An upright steel worm spins at 2,000 rpm in a clockwork movement, and a bracket at each end carries its 1.5 mm pivot: 200 a year. The worm's axis stands 18 mm from the face of a brass plate, through which two M2 screws, 9 mm apart, reach each bracket. The lower one also holds a thin end plate under the pivot, with an M2 screw 8 mm from the axis toward the movement plate. A wheel 2 mm thick turns level with the worm's axis, and beside the lower bracket its rim comes within 4.1 mm of that axis. The worm pushes along its axis with about 0.6 N.

Both ends of the worm get the same bracket, its outline cut on the laser from brass plate, which makes a good bearing for a steel pivot. The upper one simply leaves its end-plate hole unused.

The pivot hole is 1.6 mm. Like the screw holes it is drilled, and then it is reamed, as the laser would leave so narrow a hole rough and tapered in 4 mm brass. Round it the bracket is only 5 mm wide, because the wheel's rim passes 4.1 mm from the axis; that leaves 1.6 mm clear. Near the movement plate, away from the wheel, it widens to a foot 14 mm across and 7 mm deep, so that it stands square on its two screws.

The screws enter the foot's edge, and that sets the thickness: 4 mm leaves 1 mm of brass either side of an M2 thread. The threads are 4.5 mm deep, and with the drill's run-out they end inside the foot. At 0.6 N, strength decides nothing here.

CAD program (FreeCAD, mm):

```python
"""Worm cock. About the worm's axis; its foot lies on the movement plate, toward -Y."""

import FreeCAD as App
import Part
from FreeCAD import Vector

PITCH = {2: 0.4, 2.5: 0.45, 3: 0.5, 5: 0.8}  # ISO metric coarse
PLATE_GAP = 36
COCK_T = 4
COCK_SCREWS = 4.5
WORM_PIVOT = 1.6
END_SCREW = 8
Y = Vector(0, 1, 0)


def drill(piece, diameter, at, along, depth):
    """A hole from at."""
    return piece.cut(Part.makeCylinder(diameter / 2, depth, at, along))


def tap(piece, size, at, along, depth):
    """A blind tapped hole, drilled three pitches deeper than its thread."""
    piece = drill(piece, size, at, along, depth)
    return drill(piece, size - PITCH[size], at, along, depth + 3 * PITCH[size])


def pierce(piece, diameter, x, y):
    """A hole right through, along Z."""
    return drill(piece, diameter, Vector(x, y, -1), Vector(0, 0, 1), COCK_T + 2)


COCK_REACH = PLATE_GAP / 2

corners = [
    (-7, -COCK_REACH),
    (7, -COCK_REACH),
    (7, 7 - COCK_REACH),
    (2.5, 7 - COCK_REACH),
    (2.5, 2.5),
    (-2.5, 2.5),
    (-2.5, 7 - COCK_REACH),
    (-7, 7 - COCK_REACH),
]
points = [Vector(x, y, 0) for x, y in corners]
piece = Part.Face(Part.makePolygon(points + points[:1])).extrude(Vector(0, 0, COCK_T))

# Round the upright edges, left and right alike
for x, y, radius in ((7, 7 - COCK_REACH, 1), (2.5, 7 - COCK_REACH, 2), (2.5, 2.5, 2.4)):
    edges = [
        e for e in piece.Edges
        if abs(abs(e.CenterOfMass.x) - x) < 1e-4 and abs(e.CenterOfMass.y - y) < 1e-4
    ]
    piece = piece.makeFillet(radius, edges)

piece = pierce(piece, WORM_PIVOT, 0, 0)
piece = pierce(piece, 2, 0, -END_SCREW)
for side in (1, -1):
    piece = tap(piece, 2, Vector(side * COCK_SCREWS, -COCK_REACH, COCK_T / 2), Y, 4.5)

result = piece
Part.show(result)
```
